A toothed belt on a robot's gripping head needs a cover that lets a fitter see the belt. The drive sits on a plate 20 mm thick and 280 mm wide, from y = −120 to 160, with its top edge at z = −210. Pulleys and shaft stand up to 22 mm in front of it, and the lowest one reaches z = −320. M4 threads lie in the plate's top edge at y = −90 and 130, in the middle of its thickness. A clear window 2 mm thick goes behind the cover's face, held by M3 screws at y = −78 and 98, z = −220 and −324. Cartons may brush past it. Eighty a year.

A light box over the belt, open toward the plate, is a folded sheet: laser cut from 1.5 mm stainless 304 and bent three times. Stainless needs no paint that passing cartons could scuff off.

The face stands 26 mm in front of the plate. With the 2 mm window behind it, 2 mm remain to the shaft's end.

The top flange lies on the plate's upper edge and takes both M4 screws from above, so the guard lifts off with two screws and leaves the drive alone. The side flanges reach back over the full 20 mm of the plate's edges, with 1.5 mm of play, and stiffen the face. They start below the top bend, so the corners need no welding.

The opening is 164 × 100 mm, smaller than the window's screw pattern. The lower side stays open, 12 mm below the lowest pulley.

The part in CadQuery (millimetres):

```python
"""Belt guard. X and Y here are the brief's y and z. Z leads out from the plate, and z = 0 is the inside of the guard's face, which has the window."""

import cadquery as cq

CLEAR = {3: 3.4, 4: 4.5, 5: 5.5, 6: 6.6, 8: 9, 10: 11, 12: 13.5, 16: 17.5, 20: 22, 24: 26}  # ISO 273 medium
GEAR_T = 20
GEAR_Y = (-120, 160)
GEAR_TOP = -210
GEAR_FEET = (-90, 130)

t, r, depth, low = 1.5, 1.5, GEAR_T + 26, -332
left, right = GEAR_Y

# Face and top flange
top = (
    cq.Workplane("YZ", origin=(left, 0, 0))
    .moveTo(low, 0)
    .lineTo(GEAR_TOP - r, 0)
    .tangentArcPoint((GEAR_TOP, -r), relative=False)
    .lineTo(GEAR_TOP, -depth)
    .lineTo(GEAR_TOP + t, -depth)
    .lineTo(GEAR_TOP + t, -r)
    .tangentArcPoint((GEAR_TOP - r, t), relative=False)
    .lineTo(low, t)
    .close()
    .extrude(right - left)
)

# Face and side flanges, which stop short of the top bend
sides = (
    cq.Workplane("XZ", origin=(0, low, 0))
    .moveTo(left - r - t, -depth)
    .lineTo(left - r - t, -r)
    .tangentArcPoint((left, t), relative=False)
    .lineTo(right, t)
    .tangentArcPoint((right + r + t, -r), relative=False)
    .lineTo(right + r + t, -depth)
    .lineTo(right + r, -depth)
    .lineTo(right + r, -r)
    .tangentArcPoint((right, 0), relative=False)
    .lineTo(left, 0)
    .tangentArcPoint((left - r, -r), relative=False)
    .lineTo(left - r, -depth)
    .close()
    .extrude(-(GEAR_TOP - 6 - low))
)

# Window and its screws
window = (
    cq.Workplane("XY", origin=(10, -272, 0))
    .placeSketch(cq.Sketch().rect(164, 100).vertices().fillet(12))
    .extrude(t)
)
window_screws = (
    cq.Workplane("XY", origin=(10, -272, 0))
    .rarray(2 * 88, 2 * 52, 2, 2)
    .circle(CLEAR[3] / 2)
    .extrude(t)
)

# Holes for the gear's feet, in the top flange
feet = (
    cq.Workplane("XZ", origin=(0, GEAR_TOP + t, 0))
    .pushPoints([(y, GEAR_T / 2 - depth) for y in GEAR_FEET])
    .circle(CLEAR[4] / 2)
    .extrude(t)
)

result = top.union(sides).cut(window).cut(window_screws).cut(feet)
```
